The receiver of an underwater laser link focuses 450 nm light through a short stack of optics. This part holds the stack between two units on a bench. The datum is the face of the beam splitter's housing.

- The housing has a round port there, 25.1 in diameter and 5 deep, and it alone sets the lens's alignment.
- The attenuator's end face is 32 from the datum. It mustn't push on the lens, so only a foam ring touches it: 30 outside, 21 inside, 2 thick when squeezed.
- The stack, all 20 in diameter, from the attenuator inward: filter 5, lens 7, iris 1 with a 14 opening, blocking filter 3. It is bonded in from the attenuator's end.
- The path behind the iris stays at least 14 clear.
- No stray light may enter or reflect.
- Two a year, dry.

Lens and port have to share one axis, so this is a turned part: the cell is cut first, then the spigot and shoulder true to it. It is 6061, anodised black against reflections, with the bonding faces masked.

The spigot is 25.0 in the 25.1 port and 4.5 long in its 5 depth, so the shoulder, not the spigot's end, meets the housing and squares the tube. It is bonded there.

The body is 30 long, which leaves exactly the foam's 2 mm before the attenuator. Its 30 diameter matches the foam ring.

The cell is 20.1 wide and 16.3 deep for a stack of 16. The last filter therefore sits 0.3 below the rim, and the foam presses on metal, not glass. Behind the cell the bore drops to 16. That gives the stack a 2 mm ledge to sit on, and still clears the iris's 14 opening by 1 all round.

The model, in FreeCAD:

```python
"""Lens tube. z = 0 is the shoulder, and the cell opens upward."""

import FreeCAD as App
import Part
from FreeCAD import Vector

SPLITTER_Y = (302, 394)  # middles of two housings along the bench: the first carries the attenuator, the second is the beam splitter's
SPLITTER_W = 44
SPLITTER_BORE = 16
PORT_D = 25.1
PORT_DEEP = 5
ATTENUATOR = (34, 16)
LIGHT_SEAL = (3, 2)
CELL_D, FILTER_T, LENS_T, IRIS_T, BLOCKER_T, LENS_TUBE_OD = 20, 5, 7, 1, 3, 30
CELL_DEEP = FILTER_T + LENS_T + IRIS_T + BLOCKER_T + 0.3
LENS_TUBE_L = SPLITTER_Y[1] - SPLITTER_Y[0] - SPLITTER_W - ATTENUATOR[1] - LIGHT_SEAL[1]
LENS_SPIGOT = (PORT_D - 0.1, PORT_DEEP - 0.5)  # bonded into the second housing, against its shoulder


def post(d, z0, z1):
    """A cylinder along z."""
    return Part.makeCylinder(d / 2, z1 - z0, Vector(0, 0, z0))


part = post(LENS_SPIGOT[0], -LENS_SPIGOT[1], 0)
part = part.makeChamfer(0.5, [e for e in part.Edges if abs(e.CenterOfMass.z + LENS_SPIGOT[1]) < 1e-4])
part = part.fuse(post(LENS_TUBE_OD, 0, LENS_TUBE_L)).removeSplitter()
part = part.cut(post(SPLITTER_BORE, -LENS_SPIGOT[1], LENS_TUBE_L))
part = part.cut(post(CELL_D + 0.1, LENS_TUBE_L - CELL_DEEP, LENS_TUBE_L))

result = part.removeSplitter()
Part.show(result)
```
